The column of a bench drill press joins base and drilling head, and guides the table between them. Heights are measured from its lower end.

- Foot: a bore of 59.43 mm grips the lowest 37 mm.
- Table bracket: a bore of 59.55 mm slides and swings on the column, and is clamped at any height.
- Rack collar: held at 483 to 501 mm by one M6 set screw.
- Head: bores of 59.55 mm at 565 to 595 and 638 to 656 mm. A cross pin in the head rests on the column's end at 656 mm, and two M8 set screws press on its side.
- Drill thrust lifts the head with 1,000 N, 154.75 mm from the column's axis. The column may lean by at most 0.2 mm in 100 mm at the head.
- The machine is carried by two people, so weight counts.
- 5,000 are needed a year.

Stiffness decides the wall, since the bores round the column already set its outside. Thrust puts 1,000 × 154.75 = 155,000 N mm into the 528 mm between the foot's grip and the head. With a 54 mm bore the second moment is 198,000 mm⁴, and the lean is 155,000 × 528 / (210,000 × 198,000) = 0.00197, or 0.197 mm in 100 mm, just inside the limit. A 2 mm wall would give 0.26 mm and miss the limit.

The stress is only 155,000 × 29.75 / 198,000 = 23 MPa. A stronger steel would bend just as far, so plain S235 is enough.

Drawn tube of 60 × 3 mm is sawn to 656 mm and ground to 59.5 mm. Grinding gives the bracket an even 0.05 mm of play over its whole travel, and the foot a true seat to press on. Both ends have a 0.5 mm chamfer, which leads the tube into the foot and the head over the tube.

The part in build123d (millimetres):

```python
"""Column."""

from build123d import *

EDGE = 0.5
COLUMN_D, COLUMN_L = 59.5, 656
COLUMN_BORE = 54  # ground from tube 60 x 3
CUT = Mode.SUBTRACT


def outline(points, plane=Plane.XY):
    """A closed outline; a third number rounds that corner."""
    with BuildSketch(plane) as sketch:
        Polygon(*[p[:2] for p in points], align=None)
        for u, v, r in (p for p in points if len(p) == 3):
            fillet(sketch.vertices().sort_by_distance((u, v, 0))[0], r)
    return sketch.sketch


def turned(points, mode=Mode.ADD):
    """Revolves (radius, z) about z."""
    revolve(outline(points, Plane.XZ), Axis.Z, mode=mode)


def barrel(d, start, end, mode=Mode.ADD):
    way = Vector(end) - Vector(start)
    with Locations(Plane(start, z_dir=way)):
        Cylinder(d / 2, way.length, align=(Align.CENTER, Align.CENTER, Align.MIN), mode=mode)


def post(d, zs, at=(0, 0), mode=Mode.ADD):
    barrel(d, (*at, zs[0]), (*at, zs[1]), mode)


def pin(d, zs, edge=EDGE):
    turned([(0, zs[0]), (d / 2 - edge, zs[0]), (d / 2, zs[0] + edge), (d / 2, zs[1] - edge), (d / 2 - edge, zs[1]), (0, zs[1])])


with BuildPart() as column:
    pin(COLUMN_D, (0, COLUMN_L))
    post(COLUMN_BORE, (0, COLUMN_L), mode=CUT)

result = column.part
```
